A gear motor in a pool skimmer drives a paddle wheel through an open gear pair wetted by chlorinated water. The wheel's gear has 37 teeth of module 1 and 20 degrees, in HDPE, 8 mm wide, with its axis 27 mm from the motor's. It must turn at 68 rpm with the motor at about 150, and passes up to 0.15 N m. It lifts out of mesh whenever the basket is emptied. The motor's shaft is 4 mm with a flat, 3.5 mm across, along its last 8 mm, level with the gear. The basket's side stands 5 mm beyond the shaft's end. The gear's teeth are about 0.1 mm slimmer all round at that end. Make 60,000 a year.

The centres fix the teeth: 27 mm at module 1 means 54 in all, so this gear has 17. That gives 150 x 17 / 37 = 69 rpm at the wheel.

The tangential tooth force is 0.15 / 0.0185 = 8.1 N. Over 8 mm of face, with a form factor of 0.3, the root sees about 3.4 MPa, which PP carries. PP also bears chlorine, which cracks acetal.

It is moulded, so the teeth need draft. They taper the opposite way to the other gear's, so that the pair bears evenly across the face. Both ends are cored 2.8 mm deep between rim and hub, which avoids a thick lump that would sink.

The D-shaped bore is 0.06 mm tight on the shaft. A 3 mm hub points at the basket's side with about 2 mm to spare, so the pinion can't walk off the shaft while the basket is in.

CAD program (FreeCAD, mm):

```python
"""Wheel pinion. Its hub reaches to about 2 mm from the basket's side, so that it can't walk off the shaft."""

import math
import FreeCAD as App
import Part
from FreeCAD import Vector

DRAFT = 1
SLIGHT = 0.7
MODULE = 1
PINION_TEETH = 17
GEAR_X = (112, 120)
SHAFT, FLAT = 4, 3.5  # the motor's shaft, and its size across the flat


def lean(degrees):
    return math.tan(math.radians(degrees))


def rod(diameter, start, end, draft):
    """A boss, pin or hole of that diameter at start."""
    length = abs(end - start)
    return Part.makeCone(diameter / 2, diameter / 2 - length * lean(draft), length,
                         Vector(0, 0, start), Vector(0, 0, end - start))


def d_hole(start, end, play):
    """The bore for a shaft with a flat."""
    radius, flat = (SHAFT + play) / 2, FLAT - SHAFT / 2 + play / 2
    x = math.sqrt(radius ** 2 - flat ** 2)
    right, left = Vector(x, flat, start), Vector(-x, flat, start)
    profile = Part.Wire([Part.Arc(left, Vector(0, -radius, start), right).toShape(),
                         Part.LineSegment(right, left).toShape()])
    return Part.Face(profile).extrude(Vector(0, 0, end - start))


def gear_outline(teeth, relief, z):
    """Involute teeth of 20 degrees, thinned for backlash, and all round by the relief."""
    pitch = MODULE * teeth / 2
    base, root, tip = pitch * math.cos(math.radians(20)), pitch - 1.25 * MODULE - relief, pitch + MODULE - relief
    unwound = lambda r: math.sqrt(max((r / base) ** 2 - 1, 0)) - math.acos(min(base / r, 1))
    half = lambda r: (math.pi * MODULE / 2 - 0.06) / (2 * pitch) + unwound(pitch) - unwound(r) - relief / base
    radii = [root, *(max(base, root + 0.3) + (tip - max(base, root + 0.3)) * k / 3 for k in range(4))]
    spot = lambda r, angle: Vector(r * math.cos(angle), r * math.sin(angle), z)
    edges = []
    for k in range(teeth):
        middle = 2 * math.pi * k / teeth - math.pi / 2
        rising, falling = [spot(r, middle - half(r)) for r in radii], [spot(r, middle + half(r)) for r in radii[::-1]]
        following = spot(root, middle + 2 * math.pi / teeth - half(root))
        for flank in (rising, falling):
            curve = Part.BSplineCurve()
            curve.interpolate(flank)
            edges.append(curve.toShape())
            edges.append(Part.LineSegment(flank[-1], falling[0] if flank is rising else following).toShape())
    return Part.Wire(edges)


def spur_gear(teeth, hub, narrow_end):
    """A gear cored from both sides, with its hub reaching that far below z = 0; the two gears' teeth are drafted opposite ways, so that they bear evenly"""
    face, rim = GEAR_X[1] - GEAR_X[0], MODULE * (teeth / 2 - 1.25) - 2.2
    core = 2.8
    gear = Part.makeLoft([gear_outline(teeth, face * lean(SLIGHT) * (end == narrow_end), face * end) for end in (0, 1)], True, True)
    gear = gear.cut(rod(2 * rim, face, face - core, 2).cut(rod(7.6, face, face - core, -2)))
    gear = gear.cut(rod(2 * rim, 0, core, 2))
    # the hub stands on the floor of the lower core, and is 7.6 across at z = 0
    return gear.fuse(rod(7.6 + 2 * core * lean(2), core, -hub, 2))


pinion = spur_gear(PINION_TEETH, 3, 1)
pinion = pinion.cut(d_hole(0, GEAR_X[1] - GEAR_X[0], -0.06))
pinion = pinion.cut(rod(SHAFT + 0.3, 0, -3, -DRAFT))

result = pinion
Part.show(result)
```
